Four air valves on a moving carriage need a cover that shows and gets wiped down. 600 a year.

Datum: the valve bracket's front face; x away from it, y across, z up along it.
- Bracket tabs with M4 threads have their outer faces at y = ±60 and end at x = 16. The threads lie at x = 9: at z = 46 on both sides and at z = −46 on the +y side.
- Valves reach x = 58, between z = −64 and 32. A bracket arm reaches x = 86 at z = 42.
- Two silencers, 20 mm across, leave toward −y at x = 18, z = ±21, with an air elbow between them.
- A hose guard, 22 mm across, leaves upward from (75, 36, 52), leaning 48° from the x axis.
- An 8 mm tube leaves upward at x = 15, y = −24.
- The arm cylinder, 32 mm across, stands behind the bracket, which leans 12° toward it. At z = 91 the cylinder reaches x = 5, between y = −37 and −5. Beside it a stop collar slides past and reaches x = 1, between y = 9 and 33.
- The cover must come off forward with all lines connected. It is kicked to and fro at 0.4 m/s.

Taking it off with the lines connected means that every opening must reach the rim. The same rule lets a two-part mould shut along their edges, which lean 3°, so no slides are needed. The cover is moulded in ABS with 2.5 mm walls.

The mouth is 126 × 187 mm outside. Within its walls it leaves 0.5 mm to the tabs at the rim and, with 1.2° of draft, 0.2 mm at the tabs' ends. Depth is 117 mm: the bracket arm needs 86, and the rest lets the crown round over in front of it. The tubes run over the valves and enter the hose guard from under the arm, so they need no more. From 50 mm outward, the sides round over into a crown.

The side window, 32 mm deep from the rim, gives the silencers at least 2 mm. The hose slot runs 103.5 mm up the top, because the leaning guard comes through the wall that far forward. It is 24 mm wide at its end and wider at the rim. A short notch frees the 8 mm tube. From y = −41 to the hose slot, the top's rim is cut back by 8 mm, which leaves 3 mm to the arm cylinder and 7 mm to the collar. The three screw holes are drilled afterwards.

The part in FreeCAD (millimetres):

```python
"""Carriage cover."""

import math
import FreeCAD as App
import Part
from FreeCAD import Vector

Y = Vector(0, 1, 0)
COVER_WALL = 2.5
DRAFT = 1.2
WINDOW_LEAN = 3  # the edges of the covers' openings lean, so that the mould can shut along them
WINDOW_REACH = 60  # each opening runs on so far past its wall, as the mould's core does
ARM_COVER_Y, ARM_COVER_LOW, ARM_COVER_TOP, ARM_COVER_DEPTH = 63, -96, 91, 117
ARM_COVER_SCREWS = [(-1, 46), (1, 46), (1, -46)]  # side, height
ARM_COVER_SCREW_X = 9
HOSE_Y = 36
HOSE_SLOT_L, HOSE_SLOT_W = 103.5, 24
CLEAR = {3: 3.4, 4: 4.5, 5: 5.5, 6: 6.6, 8: 9, 10: 11}


def drill(d, at, way, depth):
    return Part.makeCylinder(d / 2, depth, at, way)


def rounded_rectangle(x, y0, y1, z0, z1, r):
    """A wire across the X axis, with its corners rounded."""
    corners = [(y1 - r, z0 + r, -90), (y1 - r, z1 - r, 0), (y0 + r, z1 - r, 90), (y0 + r, z0 + r, 180)]
    arcs = []
    for y, z, start in corners:
        angles = [math.radians(start + a) for a in (0, 45, 90)]
        arcs.append([Vector(x, y + r * math.cos(a), z + r * math.sin(a)) for a in angles])
    edges = []
    for k, points in enumerate(arcs):
        edges.append(Part.LineSegment(arcs[k - 1][2], points[0]).toShape())
        edges.append(Part.Arc(*points).toShape())
    return Part.Wire(edges)


def pillow(outline, corner, straight, crown, insets, fullness, wall=0):
    """A cover's body: drafted walls on the outline (y0, y1, z0, z1), then a crown that draws each side in by its inset.
    Fullness 2 rounds a side like an ellipse, 4 keeps it upright for longer. With wall: the room inside."""
    slope = math.tan(math.radians(DRAFT))

    def section(height, drawn, radius):
        y0, y1, z0, z1 = (v + s * (wall + slope * height + d) for v, s, d in zip(outline, (1, -1, 1, -1), drawn))
        return rounded_rectangle(height, y0, y1, z0, z1, radius - wall - slope * height)

    sections = []
    for k in range(11):
        rise = math.sin(math.radians(8.4 * k)) ** 0.9
        drawn = [(inset - wall) * (1 - (1 - rise**n) ** (1 / n)) for inset, n in zip(insets, fullness)]
        sections.append(section(straight + (crown - wall) * rise, drawn, corner[0] + (corner[1] - corner[0]) * (k / 10) ** 2))
    walls = Part.makeLoft([section(-1 if wall else 0, [0] * 4, corner[0]), sections[0]], True, True)
    return walls.fuse(Part.makeLoft(sections, True, False, False, 8))


def flare(length):
    """How far an opening's edge steps aside on its way to the rim."""
    return length * math.tan(math.radians(WINDOW_LEAN))


def arm_cover_body(wall=0):
    return pillow((-ARM_COVER_Y, ARM_COVER_Y, ARM_COVER_LOW, ARM_COVER_TOP), (39, 19), 50, ARM_COVER_DEPTH - 50, (46, 46, 60, 64), (2.7, 2.7, 2.8, 2.3), wall)


def prism(points, way):
    return Part.Face(Part.makePolygon(points + points[:1])).extrude(way)


def round_tip(shape, x, length, radius):
    """Round the two long edges at an opening's far end."""
    edges = [e for e in shape.Edges if abs(e.CenterOfMass.x - x) < 0.01 and abs(e.Length - length) < 0.01]
    return shape.makeFillet(radius, edges)


def arm_cover_openings():
    """All are open to the rim: the window for silencers and supply, the slot for the hose, the notch for the tube, and the top rim cut back for arm cylinder and stop collar."""
    reach = ARM_COVER_Y - 40 + WINDOW_REACH
    outline = [(-2, -35 - flare(34)), (32, -35), (32, 33), (-2, 33 + flare(34))]
    window = prism([Vector(x, -40, z) for x, z in outline], Y * -reach)
    window = round_tip(window, 32, reach, 11)

    reach = ARM_COVER_TOP - 44 + WINDOW_REACH
    tip, mouth = HOSE_SLOT_W / 2, HOSE_SLOT_W / 2 + flare(HOSE_SLOT_L + 2)
    outline = [(-2, HOSE_Y - mouth), (HOSE_SLOT_L, HOSE_Y - tip), (HOSE_SLOT_L, HOSE_Y + tip), (-2, HOSE_Y + mouth)]
    slot = prism([Vector(x, y, 44) for x, y in outline], Vector(0, 0, reach))
    slot = round_tip(slot, HOSE_SLOT_L, reach, 11)

    outline = [(-2, -41), (8, -40), (8, -29 - flare(20)), (28, -29), (28, -15), (8, -15 + flare(20)), (8, HOSE_Y), (-2, HOSE_Y)]
    top = prism([Vector(x, y, 44) for x, y in outline], Vector(0, 0, reach))
    return window, slot.fuse(top).removeSplitter()


part = arm_cover_body()
part = part.cut(arm_cover_body(COVER_WALL))
for opening in arm_cover_openings():
    part = part.cut(opening)
for side, z in ARM_COVER_SCREWS:
    part = part.cut(drill(CLEAR[4], Vector(ARM_COVER_SCREW_X, side * ARM_COVER_Y, z), Y * -side, 4))

result = part
Part.show(result)
```
